Please design the upper housing of a laboratory balance, 3,000 a year. It carries the glass shield and controls and keeps spills off the weighing cell. Datum: centre plane, mid-depth, bench.
- Lower housing: rim 212 x 330, rising from z 31 in front to z 39 at y -100 and z 63 at y -40. A lip on it, 2.5 high and 3.25 in from the edge, locates the upper housing. M3 screws come up through towers at (±85, -105, 48), (±80, -5, 64), (-55, 130, 64). It carries the cell and mustn't be bent.
- Glass, 3 mm: front pane from y -55, foot z 78; sliding side doors, inner faces x ±92.5, on tape at z 72.
- Posts 9.5 x 15.2, foot z 72, on M3 rods at (±94.7, -48.1).
- Rear column: M3 at (±70, 138); leads pass at (0, 138).
- Loose floor plate, 177 x 0.8, top z 82, with 18 mm finger holes at (±36, -2.5).
- Pan stem, 7.6 across with its spring, at (0, 19.5); its 20.4 sleeve sinks to z 85.
- Weight retainer below: M3 at (±50, 19.5), seat z 77.3.
- Cell's two corner-load screws, at (±8, 74): set from above with the balance closed, then covered with a label.
- Sloping front: display 128 x 35, six keys, bubble level 15 x 8.

The grooves, bosses and sloping front belong in one stiff piece, so I die cast it in A380 with 3 mm walls and 3 degrees of draft (2 on the bosses), then drill, tap and paint it. Solid rails outside the door grooves would be 9.5 mm thick and come out with pores and sinks, so each is cored from below, behind the post, with a groove up to 8 mm deep that tapers from 4 mm wide to 2. It leaves 3 mm at its sides and 3 to 5 mm above. Beside the posts and at the rear corners, where the groove doesn't reach, the case stays solid, up to 7 mm thick. It rests on five bosses alone. Its rim stays 0.3 mm above the lower housing's, so the screws can't bend the part that carries the cell by drawing the rims together. At the bosses they still can: three settle how the case sits, and at the other two the screws pull shut whatever gap the castings leave, which can be a few tenths of a millimetre. As drawn all five are as cast. Before it is made, give them 0.5 mm of stock and mill them in one clamping, to within 0.05 mm of their heights, and the lower housing's towers likewise.

The door grooves are 3.6 mm wide at the floor for 3 mm glass and open upward with the draft. The posts stand in pockets at their front ends, and the rods pass through to nuts underneath. Round the pan stem a collar rises to z 84.5, 2.5 mm above the floor plate, so powder on the plate doesn't run into the hole. It ends 0.5 mm under the sunken sleeve. The front panel slopes at 17.5 degrees, with a rebated window, six round key holes and a cup for the level.

The part in FreeCAD (millimetres):

```python
"""Upper case."""

import FreeCAD as App
import Part
from FreeCAD import Vector
from math import radians, sin, sqrt, tan

HALF_W, FRONT_Y, REAR_Y = 106, -165, 165
FRONT_BOW, CORNER_R, EDGE_R = 13, 14, 7.5
DECK_Z = 82
SEAM = [(-180, 29), (-100, 39), (-40, 63), (180, 63)]  # (y, z) of the parting between the lower housing and this one
SEAM_R = 80
SEAM_GAP = 0.3  # the upper case bears on its screw bosses alone; its rim stands clear, so the screws can't draw the two rims together
CAST_DRAFT = 3
WALL = 3
CEILING_Z = 78
LEDGE_Z = 69
PANEL_Y, PANEL_Z, PANEL_TILT = -88.5, 70.5, 17.5
SHOULDER_Y = (-80, 10)
BROW_Y, BROW_Z, BROW_HALF, BROW_SLOPE, BROW_FALL = -61.5, 86.5, 82, 38, 33
CASE_SCREWS = [(-85, -105, 48), (85, -105, 48), (-80, -5, 64), (80, -5, 64), (-55, 130, 64)]
CABLE_Y, CABLE_SLOT = 138, (26, 12)  # the leads rise through the deck into the column
M3_CLEAR, M3_BOSS = 3.4, 7
FOOT_X = 82.5
LEVEL_Y, LEVEL_HOLE = -136.5, 12
VIAL_D, VIAL_H, VIAL_Z = 15, 8, 42
WINDOW_W, WINDOW_H, WINDOW_V, WINDOW_T = 120, 31, -23.5, 1.5
KEYS = 6
KEY_PITCH = 18.3
KEY_V = -57.5
KEY_BOARD_Z = -9.2
KEY_BOARD_SCREWS = [*[(x, v) for x in (-61, 61) for v in (1, -57.5)], (0, -47.3)]
KEY_HOLE = 14
GLASS, PLAY = 3, 0.3
TRACK_Z, PANE_Z = 72, 78  # floors of the grooves
DOOR_X = 92.5
PANE_Y = -55
POST_X = (89, 98.5)
POST_Y = (-56.7, -41.5)
TIE_X = 94.7
TIE_Y = -48.1
COLUMN_SCREWS = [(-70, 138), (70, 138)]
PAN_Y = 19.5
TRAY_HALF = 88.5
TRAY_REAR = (94, 118)
TRAY_T = 0.8
COLLAR_D = 22
FINGER_HOLES, FINGER_D, DISH_DEPTH = [(x, PAN_Y - 22) for x in (-36, 36)], 18, 4  # to lift the floor plate; a loose draft ring round the pan covers them
CORNER_SCREWS = [(-8, 54.5), (8, 54.5)]
SEAL_SIZE, SEAL_DEPTH, ACCESS_D = (30, 14), 0.4, 6  # the corner screws are set through the deck of the closed balance, then sealed
WEIGHT_H = 4
WEIGHT_Z = 72
RETAINER_X = 50
RETAINER_T = 0.3
RETAINER_RISE = 1
RETAINER_Z = WEIGHT_Z + WEIGHT_H + RETAINER_RISE
UP = Vector(0, 0, 1)
DOWN = Vector(0, 0, -1)
SIDES = (-1, 1)
PANEL = App.Placement(Vector(0, PANEL_Y, PANEL_Z), App.Rotation(Vector(1, 0, 0), PANEL_TILT))
KEY_X = [(k - (KEYS - 1) / 2) * KEY_PITCH for k in range(KEYS)]


def slope(angle):
    return tan(radians(angle))


def raised(z):
    return App.Placement(Vector(0, 0, z), App.Rotation())


def block(x, y, z):
    """A box between pairs of coordinates."""
    return Part.makeBox(x[1] - x[0], y[1] - y[0], z[1] - z[0], Vector(x[0], y[0], z[0]))


def rounded(before, corner, after, r):
    """The start, middle and end of the arc that makes a corner round, or the bare corner if r is 0."""
    if not r:
        return [corner]
    back, ahead = (before - corner).normalize(), (after - corner).normalize()
    half = back.getAngle(ahead) / 2
    reach = r / tan(half)
    middle = corner + (back + ahead).normalize() * (r / sin(half) - r)
    return [corner + back * reach, middle, corner + ahead * reach]


def joined(stops):
    """The edges of a closed ring of corners and arcs, with straight lines between them."""
    edges = []
    for stop, following in zip(stops, stops[1:] + stops[:1]):
        if len(stop) == 3:
            edges.append(Part.Arc(*stop).toShape())
        edges.append(Part.makeLine(stop[-1], following[0]))
    return edges


def outline(points, rounds=(), place=App.Placement()):
    """A polygon with round corners, drawn flat and then put in its place; rounds: (corner, radius)."""
    radii = dict(rounds)
    corners = [place.multVec(Vector(*p)) for p in points]
    stops = [
        rounded(corners[k - 1], corners[k], corners[(k + 1) % len(corners)], radii.get(p, 0))
        for k, p in enumerate(points)
    ]
    return Part.Wire(joined(stops))


def oblong(length, width, x, y, z):
    """A slot's outline, its length along y."""
    r = width / 2
    c = length / 2 - r
    far = [Vector(x + r, y + c, z), Vector(x, y + c + r, z), Vector(x - r, y + c, z)]
    near = [Vector(x - r, y - c, z), Vector(x, y - c - r, z), Vector(x + r, y - c, z)]
    return Part.Wire(joined([far, near]))


def lofted(*wires):
    return Part.makeLoft(list(wires), True, True)


def drafted(x, y, z, draft, corner=0, edge=0):
    """A block whose sides lean in from z[0] to z[1], with round corners and a round far edge."""
    (x0, x1), (y0, y1) = sorted(x), sorted(y)
    height = z[1] - z[0]

    def section(level, lean):
        points = [(x0 + lean, y0 + lean), (x1 - lean, y0 + lean), (x1 - lean, y1 - lean), (x0 + lean, y1 - lean)]
        return outline(points, [(p, corner - lean) for p in points] if corner else [], raised(level))

    body = lofted(section(z[0], 0), section(z[1], height * slope(draft)))
    if edge:
        body = body.makeFillet(edge, [e for e in body.Edges if e.CenterOfMass.z > z[1] - 0.1])
    return body


def turned(*profile, rounds=()):
    """A solid of revolution about z from (radius, z) corners; rounds: (corner's number, radius)."""
    upright = App.Placement(Vector(0, 0, 0), App.Rotation(Vector(1, 0, 0), 90))
    section = outline(profile, [(profile[k], r) for k, r in rounds], upright)
    return Part.Face(section).revolve(Vector(0, 0, 0), UP, 360)


def boss(d, root, tip):
    """A cast boss, d across at its tip, with draft and a round root."""
    way, r = (1 if tip > root else -1), d / 2 + abs(tip - root) * slope(2)
    return turned((0, root - way), (r + 1.5, root - way), (r + 1.5, root), (r, root), (d / 2, tip), (0, tip), rounds=[(3, 1)])


def cone(r_low, r_high, height, x, y, z):
    return Part.makeCone(r_low, r_high, height, Vector(x, y, z))


def drill(body, holes):
    """Plain holes and threads, each by its mouth, direction, diameter and depth."""
    drills = [Part.makeCylinder(d / 2, depth, Vector(mouth), way) for mouth, way, d, depth in holes]
    return body.cut(Part.makeCompound(drills))


def bowed(half, side_y, mid_y, back_y, z, grow=0):
    """An outline with one edge bowed from (+-half, side_y) through (0, mid_y), all its edges moved out by grow."""
    r = (half**2 + (mid_y - side_y) ** 2) / (2 * (mid_y - side_y))
    side_y = mid_y - r + sqrt((r + grow) ** 2 - (half + grow) ** 2)
    half, mid_y, back_y = half + grow, mid_y + grow, back_y - grow
    bow = [Vector(half, side_y, z), Vector(0, mid_y, z), Vector(-half, side_y, z)]
    return Part.Wire(joined([bow, [Vector(-half, back_y, z)], [Vector(half, back_y, z)]]))


def seam_z(y):
    (y0, z0), (y1, z1) = next(pair for pair in zip(SEAM, SEAM[1:]) if y <= pair[1][0])
    return z0 + (z1 - z0) * (y - y0) / (y1 - y0)


def panel_z(y):
    return PANEL_Z + (y - PANEL_Y) * slope(PANEL_TILT)


def under_line(points, radii):
    """All that lies under a side view of (y, z) points with rounded knees."""
    corners = [(points[0][0], -40), (points[-1][0], -40), *points[::-1]]
    sideways = App.Placement(Vector(-150, 0, 0), App.Rotation(Vector(1, 1, 1), 120))
    side = outline(corners, list(zip(points[1:], radii)), sideways)
    return Part.Face(side).extrude(Vector(300, 0, 0))


def below_seam():
    return under_line([(-220, SEAM[0][1]), *SEAM[:-1], (220, SEAM[-1][1])], [1, SEAM_R, SEAM_R])


def plan(z, lean, inset):
    """The outline at height z of walls that lean in, away from the seam, and meet it HALF_W from the middle."""
    def off(y):
        return inset + (seam_z(y) - z) * slope(lean)

    nose_y = FRONT_Y + FRONT_BOW
    side = [
        Vector(HALF_W - off(nose_y), nose_y + off(nose_y), z),
        *(Vector(HALF_W - off(y), y, z) for y, _ in SEAM[1:3]),
        Vector(HALF_W - off(REAR_Y), REAR_Y - off(REAR_Y), z),
    ]
    front = Vector(0, FRONT_Y + off(FRONT_Y), z)
    bow = side[0].y - front.y
    bow_r = (side[0].x ** 2 + bow**2) / (2 * bow)
    bow_centre = front + Vector(0, bow_r, 0)

    # the round corner between the bowed front and the straight side
    r = CORNER_R - off(nose_y)
    along = (side[1] - side[0]).normalize()
    inward = UP.cross(along)
    start = side[0] + inward * r - bow_centre
    dot = start.dot(along)
    centre = bow_centre + start + along * (-dot - sqrt(dot**2 - start.dot(start) + (bow_r - r) ** 2))
    on_front = bow_centre + (centre - bow_centre).normalize() * bow_r
    on_side = centre - inward * r
    nose = [on_front, centre + (on_front + on_side - centre * 2).normalize() * r, on_side]

    right = [
        nose,
        rounded(side[0], side[1], side[2], 300),
        rounded(side[1], side[2], side[3], 300),
        rounded(side[2], side[3], Vector(-side[3].x, side[3].y, z), CORNER_R + 4 - off(REAR_Y)),
    ]
    left = [[Vector(-p.x, p.y, z) for p in stop[::-1]] for stop in right[::-1]]
    edges = joined(right + left)
    edges[-1] = Part.Arc(left[-1][-1], front, right[0][0]).toShape()
    return edges


def leaned(edges, height):
    """A smooth ring of edges, raised by height and drawn in by the draft."""
    def shifted(edge, t):
        return edge.valueAt(t) + UP.cross(edge.tangentAt(t)) * (height * slope(CAST_DRAFT)) + UP * height

    ring = []
    for edge in edges:
        first, last = edge.FirstParameter, edge.LastParameter
        start, middle, end = [shifted(edge, t) for t in (first, (first + last) / 2, last)]
        if isinstance(edge.Curve, Part.Circle):
            ring.append(Part.Arc(start, middle, end).toShape())
        else:
            ring.append(Part.makeLine(start, end))
    return ring


def dome(inset):
    """The case's outer skin without deck and brow, or a skin that far inside it."""
    top = [(-180, panel_z(-180)), (SHOULDER_Y[0], panel_z(SHOULDER_Y[0])), (SHOULDER_Y[1], DECK_Z), (180, DECK_Z)]
    low = SEAM[0][1] - 2
    foot = plan(low, -CAST_DRAFT, inset)
    body = lofted(Part.Wire(foot), Part.Wire(leaned(foot, DECK_Z + 2 - low)))
    body = body.common(under_line([(y, z - inset * 1.05) for y, z in top], [35, 400])).Solids[0]
    roof = [e for e in body.Edges if min(v.Z for v in e.Vertexes) > low + 1]
    rim = [e for e in roof if abs(e.CenterOfMass.x) > 50 or abs(e.CenterOfMass.y) > 150]
    return body.makeFillet(EDGE_R - inset, rim)


def brow(inset, back_y):
    """The ridge in front of the pane."""
    top, drop = BROW_Z - inset, 15.5
    front, half = BROW_Y + inset / 3, BROW_HALF - inset / 3
    sections = []
    for z, reach in ((top - drop, drop), (top, 0)):
        x, y = min(half + reach / slope(BROW_FALL), 120), front - reach / slope(BROW_SLOPE)
        back = back_y + reach * slope(CAST_DRAFT)
        sections.append(outline([(-x, y), (x, y), (x, back), (-x, back)], place=raised(z)))
    body = lofted(*sections)
    edges = [e for e in body.Edges if e.CenterOfMass.z > top - drop + 1 and e.CenterOfMass.y < back_y - 0.5]
    return body.makeFillet(4 - inset, edges)


def case_room():
    """The hollow of the upper case."""
    ridge = brow(WALL, PANE_Y - 4.2).common(drafted((-POST_X[1] + 0.5, POST_X[1] - 0.5), (-100, 0), (60, 100), CAST_DRAFT))
    above = block((-150, 150), (-200, 200), (LEDGE_Z, 100))
    for s in SIDES:  # the hollow rises into the rails outside the door grooves, a wall's thickness from groove and skin
        above = above.cut(drafted((s * (DOOR_X + GLASS + PLAY + WALL), s * 120), (POST_Y[1] + 5.5, REAR_Y - 13), (LEDGE_Z - 1, DECK_Z - 5), CAST_DRAFT))
    return (
        dome(WALL)
        .cut(above)
        .fuse(drafted((-89.3, 89.3), (-39, REAR_Y - 6), (LEDGE_Z - 1, CEILING_Z), CAST_DRAFT, 5, 1.5))
        .fuse(drafted((-86, 86), (-48.3, -30), (LEDGE_Z - 2, CEILING_Z - 0.5), CAST_DRAFT, 4, 1.5))
        .fuse(drafted((-85, 85), (-70, -40), (LEDGE_Z - 3, PANE_Z - WALL), CAST_DRAFT, 3, 1.5))
        .fuse(ridge)
    )


def window_outline(grow, place, flare=0):
    """The window, larger by grow; flare moves all its sides further out."""
    x, y = WINDOW_W / 2 + grow + flare, WINDOW_H / 2 + grow + flare
    low, high, cut = WINDOW_V - y, WINDOW_V + y, 5 + flare * (2 - sqrt(2))
    points = [(cut - x, low), (x - cut, low), (x, low + cut), (x, high), (-x, high), (-x, low + cut)]
    return outline(points, [(p, 1 + grow + flare) for p in points], place)


def window_cut(grow, depth):
    place, rise = PANEL.multiply(raised(-depth)), depth + 2
    return lofted(window_outline(grow, place), window_outline(grow, raised(rise).multiply(place), rise * slope(CAST_DRAFT)))


def above_panel(height):
    """All that lies more than height above the front panel."""
    space = Part.makeBox(400, 400, 200, Vector(-200, -200, height))
    space.Placement = PANEL
    return space


def panel_bosses():
    """What hangs under the front panel: bosses for the display board and two case screws, and the level's cup."""
    bosses = []
    lean = 13 * slope(2)
    for x, v in KEY_BOARD_SCREWS:
        tip = PANEL.multVec(Vector(x, v, KEY_BOARD_Z))
        y, z = tip.y - 0.8, tip.z - 3
        pillar = lofted(oblong(9.5 - 2 * lean, 7.4 - 2 * lean, x, y, z), oblong(9.5, 7.4, x, y, z + 13))
        bosses.append(pillar.common(above_panel(KEY_BOARD_Z)))
    for x, y, z in CASE_SCREWS:
        if y < PANEL_Y:
            bosses.append(boss(M3_BOSS - 1, LEDGE_Z, z).translated(Vector(x, y, 0)))
    bosses.append(cone(9.7, 10.5, 20, FOOT_X, LEVEL_Y, VIAL_Z))
    return [b.cut(above_panel(-WALL / 2)) for b in bosses]


def dish(wall):
    """The hollow under a finger hole of the floor plate, or the bulge that far below it."""
    top, floor = DECK_Z - TRAY_T - wall / 2, DECK_Z - TRAY_T - DISH_DEPTH - wall
    r = FINGER_D / 2 - 1 + wall / 2
    return turned((0, floor), (r, floor), (r + top - floor, top), (0, top), rounds=[(1, 2 + wall)])


def case_holes():
    return [
        *[((x, y, z), UP, 3, 10) for x, y, z in CASE_SCREWS],
        *[((s * RETAINER_X, PAN_Y, RETAINER_Z + RETAINER_T), UP, 3, DECK_Z - TRAY_T - RETAINER_Z - RETAINER_T) for s in SIDES],
        *[((x, y, CEILING_Z - 3), UP, 3, 7) for x, y in COLUMN_SCREWS],
        *[((s * TIE_X, TIE_Y, LEDGE_Z), UP, M3_CLEAR, WALL) for s in SIDES],
        *[(PANEL.multVec(Vector(x, v, KEY_BOARD_Z)), PANEL.Rotation.multVec(UP), 3, 7.4) for x, v in KEY_BOARD_SCREWS],
        *[(PANEL.multVec(Vector(x, KEY_V, 0)), PANEL.Rotation.multVec(DOWN), KEY_HOLE, WALL + 0.1) for x in KEY_X],
        *[((x, PAN_Y + y, DECK_Z - TRAY_T - SEAL_DEPTH), DOWN, ACCESS_D, WALL) for x, y in CORNER_SCREWS],
    ]


groove, tray_z = (DOOR_X - PLAY, DOOR_X + GLASS + PLAY), DECK_Z - TRAY_T
seal, slot = [(-w / 2, w / 2) for w in SEAL_SIZE], [(-w / 2, w / 2) for w in CABLE_SLOT]

case = (
    dome(0)
    .fuse(block((-DOOR_X - 1, DOOR_X + 1), (PANE_Y - 1, 40), (TRACK_Z, DECK_Z)))
    .fuse(brow(0, PANE_Y - 0.7).common(block((-POST_X[1] - 2, POST_X[1] + 2), (-100, 0), (0, 100))))
    .cut(case_room())
    .cut(below_seam().translated(Vector(0, 0, SEAM_GAP)))
)

# seats of the floor plate, pane, doors and posts; the window and its rebate
tray = (TRAY_HALF + 0.4, TRAY_REAR[0] + 0.4, TRAY_REAR[1] + 0.4, PANE_Y + 1)
for seat in [
    lofted(bowed(*tray, tray_z), bowed(*tray, tray_z + TRAY_T, TRAY_T * slope(CAST_DRAFT))),
    drafted((-POST_X[0] - 2, POST_X[0] + 2), (PANE_Y - PLAY, PANE_Y + GLASS + PLAY), (PANE_Z, BROW_Z + 1), -CAST_DRAFT),
    *[drafted([s * x for x in groove], (POST_Y[1] - 2, REAR_Y + 5), (TRACK_Z, DECK_Z + 1), -CAST_DRAFT) for s in SIDES],
    *[drafted((s * (POST_X[0] - 0.15), s * (POST_X[1] + 0.15)), (POST_Y[0] - 0.15, POST_Y[1] + 0.15), (TRACK_Z, BROW_Z), -CAST_DRAFT) for s in SIDES],
    *[window_cut(grow, depth) for grow, depth in ((3, WINDOW_T), (-0.7, 5))],
]:
    case = case.cut(seat)

# collar and bosses
for lump in [
    cone(COLLAR_D / 2 + 0.3, COLLAR_D / 2, 6.5, 0, PAN_Y, CEILING_Z),
    *panel_bosses(),
    *[boss(M3_BOSS - 1, CEILING_Z, z).translated(Vector(x, y, 0)) for x, y, z in CASE_SCREWS if y > PANEL_Y],
    *[cone(M3_BOSS / 2, M3_BOSS / 2 + 1, 1.5, s * RETAINER_X, PAN_Y, RETAINER_Z + RETAINER_T) for s in SIDES],
    *[boss(M3_BOSS - 1, CEILING_Z, CEILING_Z - 3).translated(Vector(x, y, 0)) for x, y in COLUMN_SCREWS],
    *[dish(WALL).translated(Vector(x, y, 0)) for x, y in FINGER_HOLES],
]:
    case = case.fuse(lump)

# hollows
for hollow in [
    *[dish(0).translated(Vector(x, y, 0)) for x, y in FINGER_HOLES],
    drafted(*seal, (tray_z - SEAL_DEPTH, DECK_Z), -CAST_DRAFT, 2).translated(Vector(0, PAN_Y + CORNER_SCREWS[0][1], 0)),
    drafted(*slot, (CEILING_Z - 1, DECK_Z + 1), -CAST_DRAFT, 5).translated(Vector(0, CABLE_Y, 0)),
    cone(8, 7.4, 8, 0, PAN_Y, CEILING_Z - 1),
    cone(VIAL_D / 2 + 0.55, VIAL_D / 2 + 0.05, VIAL_H, FOOT_X, LEVEL_Y, VIAL_Z),
    cone(LEVEL_HOLE / 2 - 0.3, LEVEL_HOLE / 2 + 0.3, 10, FOOT_X, LEVEL_Y, VIAL_Z + VIAL_H),
]:
    case = case.cut(hollow)

result = drill(case, case_holes()).removeSplitter()
Part.show(result)
```
